Thirteen cables and air tubes climb through the hollow drive shaft of a robot's waist. The shaft spins at 3,000 rpm, and they must never touch it. Please design the tube between them.

Zero is the underside of the turret, which holds the tube and turns with it. The seat is an Ø32 bore from 3 to 10 mm above zero, closed at the top by a lip of Ø30. The shaft has a 29 mm bore and reaches from 2 mm above zero to 54 mm below.

The bundle is 18 mm across, and a rubber grip at least 3 mm thick is squeezed round it near the top. Below the grip the cables twist by 170° each way and rub on the lower mouth; above it they only bend away. The tube bears no other load. Quantity: 300 a year.

The bundle and its grip need at least 24 mm, and the shaft leaves 29. I take a 25 mm bore and a 1 mm wall. The tube is then Ø27 and runs 1 mm clear of the shaft all round.

It ends 56 mm below the turret's underside, 2 mm past the shaft, so a cable that leans sideways first meets the tube's edge, which turns only with the turret.

The head is 7 mm long and 0.04 mm over the 32 mm bore. It is pressed in against the lip, which sets its height and needs no screws. The upper mouth is chamfered by 1.5 mm, which is enough where the cables only bend away. At the lower mouth the corners of a 0.5 mm chamfer would chafe the cables that rub there. So I round that inner edge to a 0.8 mm radius, which fits within the 1 mm wall, and have it polished.

It is all round, so I turn it from 6061-T6 bar, which is light and drills cleanly at this length.

The model, in CadQuery:

```python
"""J1 sleeve, upright as fitted. z = 0 is the underside of its head, 3 mm above the turret's underside."""

import cadquery as cq

LEAD = 0.5
PRESS = 0.04
MOUTH = 0.8  # radius of the lower mouth's inner edge, polished, for the cables rub on it
SLEEVES = {1: (25, 1, 59, 32, 7), 4: (16, 1, 60, 45, 5)}  # bore, wall, length, head, deep


def sleeve_profile(joint):
    """A sleeve's head is pressed into the link that turns, against a lip."""
    bore_diameter, wall, length, head_diameter, top = SLEEVES[joint]
    bore, tube, head, end = bore_diameter / 2, bore_diameter / 2 + wall, (head_diameter + PRESS) / 2, -length
    return [(bore, end), (tube, end), (tube, 0), (head, 0), (head, top - LEAD), (head - LEAD, top), (bore + 1.5, top), (bore, top - 1.5)]


joint = 1

sleeve = (
    cq.Workplane("XZ")
    .polyline(sleeve_profile(joint))
    .close()
    .revolve(360, (0, 0, 0), (0, 1, 0))
    .faces("<Z")
    .edges(cq.selectors.RadiusNthSelector(0))
    .fillet(MOUTH)
)

result = sleeve
```
